Below a small underwater camera hangs a weight that pulls it down and tips it, and this part is the mass inside. It should pull with at least 0.9 N in water, and lead is not allowed. It stands in a plastic jacket whose round pocket tapers from 21.2 mm across at the mouth to 20.2 mm at 46 mm deep, then rounds in; support ribs cross it at 47.4 mm, and the lid's plug reaches 1 mm into the mouth. The jacket isn't sealed, so fresh and salt water get in. It hits the lake bed on every drop and must not rattle. We build 5,000 a year.

With lead excluded, the choice is between steel and brass. Stainless 316 resists salt water without a coating and is sold as round bar, so the part is a sawn length, tumbled to break its edges. No turning is needed.

A standard 20 mm bar fits the tapering pocket. At 46 mm long it stands on the ribs and ends 0.4 mm below the lid's plug, so the lid closes before it touches the steel.

The volume is π/4 x 20² x 46 = 14,450 mm³, which gives about 116 g. Less 14 g of displaced water, it pulls with 1.0 N, enough for the 0.9 N asked.

Adhesive fixes it in the jacket and stops it rattling, so it needs no hole, thread or groove. The jacket takes the knocks, and its lid carries the eye for the line.

The part in build123d (millimetres):

```python
"""Weight core."""

import math
from build123d import *

DRAFT = 1.0
SINKER_D, SINKER_Z = 20, (-47.4, -1.4)


def slope(degrees):
    return math.tan(math.radians(degrees))


def pegs(d, z0, z1, spots=((0, 0),), draft=DRAFT, on=Plane.XY):
    """Round bosses or core pins, d across at z0 and narrowing toward z1."""
    tip, high = d - 2 * abs(z1 - z0) * slope(draft), abs(z1 - z0)
    planes = [Plane((x, y, z0), x_dir=(1, 0, 0), z_dir=(0, 0, z1 - z0)) for x, y in spots]
    return [on * (Solid.make_cone(d / 2, tip / 2, high, p) if draft else Solid.make_cylinder(d / 2, high, p)) for p in planes]


def boss(d, z0, z1, spots=((0, 0),), draft=DRAFT, on=Plane.XY):
    add(pegs(d, z0, z1, spots, draft, on))


def rod(d, z0, z1, spots=((0, 0),), on=Plane.XY):
    boss(d, z0, z1, spots, 0, on)


with BuildPart() as core:
    rod(SINKER_D, *SINKER_Z)

result = core.part
```
